In the latch of a drone's folding arm, a stud is anchored to the hinge fork by a cross pin, about which it must swing 26 degrees by hand. The pin lies in 8 mm reamed holes through a fork 42 mm high, with a 13 mm wide slot at mid-height. There an M4 screw passes square through the pin into the stud and must slide freely, while disc springs of 12 mm outside diameter under the screw's head press on the pin's far side, 3 mm from its axis, with 1.1 kN. It works outdoors in spray and dust, and 1,600 are needed a year.

The pin is a beam over a 13 mm slot with a hole through its middle. Taken as a point load, 1.1 kN × 13 mm / 4 gives 3.6 N m. Beside the hole only about 13 mm³ of section modulus is left, so the stress is near 275 MPa. That could yield 6061-T6, which is guaranteed to 240 MPa only, or a free-cutting stainless steel, so I use quenched and tempered 42CrMo4, nickel-plated against the spray.

It is turned to 7.94 mm, which leaves 0.06 mm to swing in the reamed holes. At 40 mm long it ends 1 mm inside each face of the fork, and 0.5 mm chamfers lead it in.

A flat 13 mm long is milled 3 mm from the axis, so the springs bear square and not on a round. The cross hole is 4.1 mm: the screw slides in it but stays in line.

The model, in CadQuery:

```python
"""Anchor pin. The stud's screw slides through it, and the disc springs bear on its flat."""

import cadquery as cq

TIGHT_M4 = 4.1
PIN_D = 8
PIN_PLAY = 0.06
LATCH_SPRING_SEAT = 3
SPRING_SLOT = 13
LATCH_PIN_L = 40

PIN_R = (PIN_D - PIN_PLAY) / 2

pin = (
    cq.Workplane("XY")
    .circle(PIN_R)
    .extrude(LATCH_PIN_L / 2, both=True)
    .faces("<Z or >Z")
    .edges()
    .chamfer(0.5)
)

spring_flat = (
    cq.Workplane("XY")
    .box(PIN_D - LATCH_SPRING_SEAT, 2 * PIN_D, SPRING_SLOT, centered=(False, True, True))
    .translate((-PIN_D, 0, 0))
)
screw_hole = cq.Workplane("YZ").circle(TIGHT_M4 / 2).extrude(PIN_D / 2, both=True)

result = pin.cut(spring_flat).cut(screw_hole)
```
